In a resistance seam welder, two wheels squeeze lapped stainless sheets and pass current through them. This lower one idles, and takes 7.85 kN and 13 kA from an upper wheel with a 6 mm tread. All positions are from its axis and the seam's plane. The sheets lie 100 mm above the axis. The axle has a 49.97 mm seat and a 64 mm collar whose face is 8 mm from the seam's plane; a 64 mm ring nut, 7.9 mm thick, must fit on the other side before a bearing that begins at 16 mm. A 4 mm spring pin stands 8.6 mm out of the collar, 28.5 mm from the axis; it is slit, and its free end springs open to about 4.5 mm. The wheel turns in a water bath whose surface is 47 mm below the axis and whose end wall is 104 mm from it. Dressing takes up to 20 mm off the radius. We need 30 a year.

The wheel must conduct, bear the squeeze while hot and survive repeated dressing. CuCr1Zr conducts well and keeps its hardness at temperatures that soften plain copper. The wheel is turned, then drilled.

- The 200 mm diameter puts the tread on the weld line and dips it 53 mm into the bath, with 4 mm left to the nearest wall.
- The disc is 16 mm thick, which fills the space between collar and nut. Bevels 12 mm deep narrow it to a 6 mm tread with rounded edges, so force and current meet the upper wheel's track. Dressing widens the tread, so the bevels are recut.
- The 50 mm bore centres the wheel with 0.03 mm of play. The collar's face alone offers about 1,234 mm² to the current: 13,000 / 1,234 = 10.5 A/mm².
- The pin stops the wheel creeping under its nut, but mustn't fight the bore for its position. A 4.5 mm hole, as wide as the pin's free end, would leave no play. The hole is therefore 5 mm: that gives 0.5 mm of play and leaves 1 mm of copper beside the bore.

The model, in OpenSCAD:

```openscad
// Lower wheel.

$fn = 240;

WHEEL_T = 16;
TREAD = 6;
BEVEL = 12;
LOWER_WHEEL_D = 200;
AXLE_SEAT_D = 50;
AXLE_COLLAR_D = 64;
WHEEL_PIN_HOLE = 5;  // clears the pin's free end, about 4.5 across
WHEEL_PIN_R = (AXLE_SEAT_D + AXLE_COLLAR_D) / 4;

TREAD_FILLET = 2;
eps = 0.01;


// A hole along z, right through the wheel.
module drill(d) {
    cylinder(d = d, h = WHEEL_T + 2 * eps, center = true);
}


// A round blank with bevelled sides and a tread with rounded corners.
module wheel_blank(d) {
    face = WHEEL_T / 2;
    edge = TREAD / 2;
    turn = atan2(BEVEL, face - edge);  // from the tread to the bevel
    fillet_z = edge - TREAD_FILLET * tan(turn / 2);

    rotate_extrude()
        hull() {
            translate([0, -face])
                square([d / 2 - BEVEL, WHEEL_T]);
            for (z = [-fillet_z, fillet_z])
                translate([d / 2 - TREAD_FILLET, z])
                    circle(TREAD_FILLET, $fn = 48);
        }
}


difference() {
    wheel_blank(LOWER_WHEEL_D);
    drill(AXLE_SEAT_D);
    translate([0, WHEEL_PIN_R, 0])
        drill(WHEEL_PIN_HOLE, $fn = 96);
}
```
